A miniature outrunner turning at 55,000 rpm needs the piece that joins its shaft to its magnet-carrying steel wall, and that lets air reach the coils below. Take the face that runs on a 2.2 mm thrust washer as zero. The 1 mm shaft has a straight knurl, 1.09 mm across, from 0 to 1.1 mm up, and measures 1.01 mm from there to 2.2 mm, where the propeller's 2.2 mm stem must come to rest. The wall has an 8.3 mm bore and a 9.3 mm outside, its upper edge lies at 0.5 mm, and the magnets inside it must stop at zero. Peak torque is 2 mN m. Yearly need: 80,000.

Every gram here spins, so the part is aluminium 7075-T6. Five windows are milled into the end of a slug first; then thrust face, spigot, shaft seat and top are turned in one chucking, which keeps the fits true to each other.

The 8.32 mm spigot presses 0.02 mm into the wall, and its end face stops the magnets. A rim above it seats the wall's edge. The 1 mm bore lets the plain length of shaft centre the bell while the knurl holds it. A 2.8 mm boss rises to 2.2 mm as the propeller's stop.

The spokes are 0.6 mm wide and 0.9 mm deep. At peak torque each carries about 0.1 N at the rim over 2.35 mm, which bends it to under 5 MPa. They can therefore be this narrow and leave nearly half of the face open for cooling. Window corners are rounded at 0.55 mm for the cutter.

The model, in FreeCAD:

```python
"""Bell top, boss upward. z counts from the underside of the motor's base, so the thrust face, the brief's zero, lies at z = 5.6."""

import math

import FreeCAD as App
import Part
from FreeCAD import Vector

LEAD_IN = 0.1
PRESS = 0.02  # interference of a pressed seat
BELL_D = 9.3
BELL_RIM = 6.1
BELL_BORE, CAP_UNDER = 8.3, 5.6  # the wall is thick enough to close the magnets' flux
CAP_TOP, CAP_CHAMFER, CAP_BOSS_D, CAP_BOSS_TOP = 6.5, 0.25, 2.8, 7.8
SPOKES, SPOKE_W, WINDOW_R, WINDOW_CORNER = 5, 0.6, (1.5, 3.85), 0.55
SHAFT_D = 1


def polar(r, degrees):
    return Vector(r * math.cos(math.radians(degrees)), r * math.sin(math.radians(degrees)), 0)


def turned(profile):
    """A solid of revolution about z, from (radius, z) corners."""
    points = [Vector(r, 0, z) for r, z in profile]
    face = Part.Face(Part.makePolygon(points + points[:1]))
    return face.revolve(Vector(0, 0, 0), Vector(0, 0, 1), 360)


def window_corner(r, outer):
    """Start, middle and end of a rounded corner above the x axis, from the arc of radius r to the spoke."""
    centre_r = r - WINDOW_CORNER if outer else r + WINDOW_CORNER
    spoke = 180 / SPOKES
    angle = spoke - math.degrees(math.asin((SPOKE_W / 2 + WINDOW_CORNER) / centre_r))
    centre = polar(centre_r, angle)
    to_arc = angle if outer else angle + 180
    to_spoke = spoke + 90
    return [centre + polar(WINDOW_CORNER, a) for a in (to_arc, (to_arc + to_spoke) / 2, to_spoke)]


def bell_window():
    """One opening between two spokes, about +x."""
    inner = window_corner(WINDOW_R[0], False)
    outer = window_corner(WINDOW_R[1], True)
    inner_low = [Vector(p.x, -p.y, 0) for p in inner]
    outer_low = [Vector(p.x, -p.y, 0) for p in outer]
    edges = [
        Part.Arc(outer_low[0], Vector(WINDOW_R[1], 0, 0), outer[0]),
        Part.Arc(*outer),
        Part.LineSegment(outer[2], inner[2]),
        Part.Arc(inner[2], inner[1], inner[0]),
        Part.Arc(inner[0], Vector(WINDOW_R[0], 0, 0), inner_low[0]),
        Part.Arc(*inner_low),
        Part.LineSegment(inner_low[2], outer_low[2]),
        Part.Arc(outer_low[2], outer_low[1], outer_low[0]),
    ]
    return Part.Face(Part.Wire([e.toShape() for e in edges]))


spigot = (BELL_BORE + PRESS) / 2
window = bell_window()
window.translate(Vector(0, 0, CAP_UNDER))
opening = window.extrude(Vector(0, 0, CAP_TOP - CAP_UNDER))

top = turned([(SHAFT_D / 2, CAP_UNDER), (spigot - LEAD_IN, CAP_UNDER), (spigot, CAP_UNDER + LEAD_IN), (spigot, BELL_RIM), (BELL_D / 2, BELL_RIM), (BELL_D / 2, CAP_TOP - CAP_CHAMFER),
              (BELL_D / 2 - CAP_CHAMFER, CAP_TOP), (CAP_BOSS_D / 2, CAP_TOP), (CAP_BOSS_D / 2, CAP_BOSS_TOP), (SHAFT_D / 2, CAP_BOSS_TOP)])
for i in range(SPOKES):
    top = top.cut(opening.rotated(Vector(0, 0, 0), Vector(0, 0, 1), i * 360 / SPOKES))

result = top.removeSplitter()
Part.show(result)
```
